Design the body that holds a ball bearing insert on a machine frame, 20,000 a year, within 175 mm of length and 95 mm of height. The bearing's centre lies 42.9 mm above the frame, midway between two M12 or M14 bolts 121 mm apart. The insert has a spherical outside of 62 mm, 19 mm wide, round a hub 40.2 mm across and 36.5 mm long. It must go in and come out whole, swivel 5° each way and then stay put by friction. Grease from a screwed-in M6 nipple has to reach two opposite 1.5 mm holes in the sphere, 5.15 mm behind its centre. The body carries 11.2 kN toward the frame at rest, outdoors in dust and rain.

The shape is an arch on two feet, and at 20,000 a year grey iron in green sand gives it in one piece. The faces narrow from 40 mm at the sole to about 25 mm at the crown, which lets the pattern draw. A core forms the opening.

The seat is turned to 62 mm. Its front mouth is 60.4 mm across, so it traps the sphere. Two notches 22 mm wide let the 19 mm ring enter edgewise, which avoids a split cap.

A 3.6 mm groove centred 4 mm behind the middle feeds the grease holes, and at 5° one of them is still partly open to it. The 40 mm head radius leaves about 8 mm of iron over this groove, room for 7 mm of M6 thread.

Slots of 15.5 × 22.5 mm take either bolt. The feet are 16 mm high and solid there, while hollows 6 mm deep lighten the flanks. The sole is relieved over 70 mm, so the body rests on its feet.

CAD program (build123d, mm):

```python
"""Housing."""

from math import radians, sqrt, tan
from build123d import *

SHAFT_HEIGHT, BOLT_CENTRES = 42.9, 118
SLOT_LENGTH, SLOT_WIDTH = 22.5, 15.5
LENGTH, BASE_WIDTH = 156, 40
FOOT_HEIGHT, FOOT_WIDTH = 16, 38.8
HEAD_R, HEAD_WIDTH, CROWN_R = 40, 25, 80
FLANK_ANGLE, FLANK_FILLET, EDGE_R, DRAFT = 18, 7, 2.5, 2
SCOOP_X, SCOOP_R, SCOOP_FILLET = 57, 16.5, 2.5
RECESS_R, RECESS_ANGLE, RECESS_BOTTOM, RECESS_CORNER, RECESS_FILLET, WEB = 33.5, 5, 9.5, 5, 3.5, 27
RELIEF_LENGTH, RELIEF_HEIGHT, RELIEF_RISE = 70, 2, 0.5
HOLLOW_FROM, HOLLOW_TO, HOLLOW_WIDTH, HOLLOW_DEPTH = 14, 34, 24, 6  # the feet stay solid under the bolts' washers
NOTCH_R, NOTCH_WIDTH, NOTCH_FILLET = 33, 22, 1.5
SPHERE_D, MOUTH_D, SEAT_FRONT = 62, 64, 7  # the seat of an ISO 9628 insert, size 206
SEAT_REAR, REAR_FLARE, NOTCH_FLOOR = 9.5, 5, 0.5
CAP_GROOVE_D, CAP_GROOVE_WIDTH = 65, 1.5  # for an optional end cap
GREASE_OFFSET, GREASE_GROOVE_D, GREASE_GROOVE_WIDTH = 4, 63.5, 3.6  # at full tilt the ring still covers it and one hole lies in it
PORT_ANGLE = 45
PORT_THREAD = 6
PORT_SINK = 6.5
PORT_DRILL, PORT_DEPTH, PORT_THREAD_DEPTH = 5, 8.5, 7  # the drill stops in the groove and spares the seat
STANDING, HANGING = (Align.CENTER, Align.CENTER, Align.MIN), (Align.CENTER, Align.CENTER, Align.MAX)
AXIS = Plane.XZ.shift_origin((0, 0, SHAFT_HEIGHT))
PORT = AXIS * Pos(Z=-GREASE_OFFSET) * Rot(Z=-PORT_ANGLE) * Pos(Y=HEAD_R) * Rot(X=-90)


def sphere_r(z, d):
    """Radius of a sphere's section at z from its centre."""
    return sqrt(d * d / 4 - z * z)


def make_body():
    """The housing's outside: crowned arch, flanks and feet, narrowing toward the head."""
    top = SHAFT_HEIGHT + HEAD_R
    with BuildPart() as body:
        with BuildSketch(Plane.XY.offset(SHAFT_HEIGHT).rotated((0, -FLANK_ANGLE, 0))) as section:
            with Locations((HEAD_R - CROWN_R, 0)):
                Circle(CROWN_R)
            Rectangle(top, BASE_WIDTH + 2, align=(Align.MIN, Align.CENTER), mode=Mode.INTERSECT)
        extrude(amount=-top)
        revolve(section.sketch, Axis(AXIS.origin, AXIS.z_dir), 90 - FLANK_ANGLE)
        split(bisect_by=Plane.XY)
        mirror(about=Plane.YZ)
        Box(HEAD_R, BASE_WIDTH + 2, SHAFT_HEIGHT, align=STANDING)
        # feet
        with BuildSketch(Plane.XZ):
            Trapezoid(LENGTH, FOOT_HEIGHT, 90 - DRAFT, align=(Align.CENTER, Align.MIN))
        extrude(amount=BASE_WIDTH / 2 + 1, both=True)
        fillet(body.edges().filter_by(GeomType.ELLIPSE).filter_by_position(Axis.Z, FOOT_HEIGHT - 1, FOOT_HEIGHT + 1), FLANK_FILLET)
        # cheeks
        with BuildSketch(Plane.YZ):
            with BuildLine():
                ThreePointArc((BASE_WIDTH / 2, 0), (FOOT_WIDTH / 2, FOOT_HEIGHT), (HEAD_WIDTH / 2, top + 1))
                Polyline((HEAD_WIDTH / 2, top + 1), (0, top + 1), (0, 0), (BASE_WIDTH / 2, 0))
            make_face()
            mirror(about=Plane.YZ)
        extrude(amount=LENGTH, both=True, mode=Mode.INTERSECT)
        cheeks = body.faces().filter_by(lambda f: abs(f.center().Y) > HEAD_WIDTH / 2)
        toes = body.edges().filter_by(Axis.Y).filter_by_position(Axis.Z, FOOT_HEIGHT - 1, FOOT_HEIGHT + 1)
        fillet([*cheeks.edges().filter_by(lambda e: e.center().Z > 1), *toes], EDGE_R)
        # scoops make room for washer and spanner
        with BuildPart(mode=Mode.SUBTRACT) as scoops:
            with BuildSketch(Plane.XY.offset(FOOT_HEIGHT)):
                with GridLocations(2 * SCOOP_X, 0, 2, 1):
                    Circle(SCOOP_R)
            extrude(amount=SHAFT_HEIGHT, taper=-DRAFT / 2)
            fillet(scoops.edges().group_by(Axis.Z)[0], SCOOP_FILLET)
        # bolt slots
        with BuildSketch():
            with GridLocations(BOLT_CENTRES, 0, 2, 1):
                SlotOverall(SLOT_LENGTH, SLOT_WIDTH)
        extrude(amount=FOOT_HEIGHT + 1, taper=-DRAFT / 2, mode=Mode.SUBTRACT)
    return body.part


def make_relief():
    """What the underside lacks: a shallow arch between the feet, and a hollow under each flank."""
    with BuildPart() as relief:
        with BuildSketch(Plane.XZ) as arch:
            with BuildLine():
                corner = RELIEF_LENGTH / 2 - RELIEF_HEIGHT / 2
                ThreePointArc((-corner, RELIEF_HEIGHT), (0, RELIEF_HEIGHT + RELIEF_RISE), (corner, RELIEF_HEIGHT))
                Polyline((corner, RELIEF_HEIGHT), (RELIEF_LENGTH / 2, 0), (-RELIEF_LENGTH / 2, 0), (-corner, RELIEF_HEIGHT))
            make_face()
            fillet(arch.vertices().group_by(Axis.Y)[-1], EDGE_R)
        extrude(amount=BASE_WIDTH / 2 + 1, both=True)
        with BuildPart() as hollows:
            with BuildSketch():
                with GridLocations(HOLLOW_FROM + HOLLOW_TO, 0, 2, 1):
                    RectangleRounded(HOLLOW_TO - HOLLOW_FROM, HOLLOW_WIDTH, 2 * EDGE_R)
            extrude(amount=HOLLOW_DEPTH, taper=4 * DRAFT)
            fillet(hollows.edges().group_by(Axis.Z)[-1], EDGE_R)
    return relief.part


def make_recesses():
    """The sunken panel in each face, the flared rear mouth, and the two notches that let the insert in edgewise."""
    with BuildPart() as room:
        with BuildSketch(AXIS.offset(WEB / 2)) as panel:
            with BuildLine():
                arc = CenterArc((0, 0), RECESS_R, RECESS_ANGLE, 180 - 2 * RECESS_ANGLE)
                low = RECESS_BOTTOM - SHAFT_HEIGHT
                wide = (arc @ 0).X + ((arc @ 0).Y - low) * tan(radians(RECESS_ANGLE))
                Polyline(arc @ 1, (-wide, low), (wide, low), arc @ 0)
            make_face()
            fillet(panel.vertices().group_by(Axis.Y)[0], RECESS_CORNER)
        extrude(amount=(BASE_WIDTH - WEB) / 2, taper=-DRAFT)
        fillet(room.edges().group_by(Axis.Y)[-1], RECESS_FILLET)
        mirror(about=Plane.XZ)
        with Locations(AXIS.offset(-SEAT_REAR)):
            Cone(MOUTH_D / 2, sphere_r(SEAT_REAR, SPHERE_D), REAR_FLARE, align=HANGING)
        with BuildPart() as notches:
            with BuildSketch(AXIS.offset(-NOTCH_FLOOR)) as outline:
                Circle(NOTCH_R)
                Rectangle(LENGTH, NOTCH_WIDTH, mode=Mode.INTERSECT)
                fillet(outline.vertices(), EDGE_R)
            extrude(amount=BASE_WIDTH / 2)
            fillet(notches.edges().group_by(Axis.Y)[-1], NOTCH_FILLET)
    return room.part


with BuildPart() as housing:
    add(make_body())
    add([make_relief(), make_recesses()], mode=Mode.SUBTRACT)
    # spherical seat, with the cap groove in front and the grease groove behind
    with BuildPart(AXIS, mode=Mode.SUBTRACT):
        Sphere(SPHERE_D / 2, rotation=(0, 0, -90))
        with Locations((0, 0, SEAT_FRONT)):
            Cylinder(MOUTH_D / 2, BASE_WIDTH, align=STANDING)
            Cylinder(CAP_GROOVE_D / 2, CAP_GROOVE_WIDTH, align=STANDING)
        with Locations((0, 0, -GREASE_OFFSET)):
            Cylinder(GREASE_GROOVE_D / 2, GREASE_GROOVE_WIDTH)
    with Locations(PORT):
        CounterSinkHole(PORT_THREAD / 2, PORT_SINK / 2, PORT_THREAD_DEPTH, 90)
        Hole(PORT_DRILL / 2, PORT_DEPTH)

result = housing.part
```
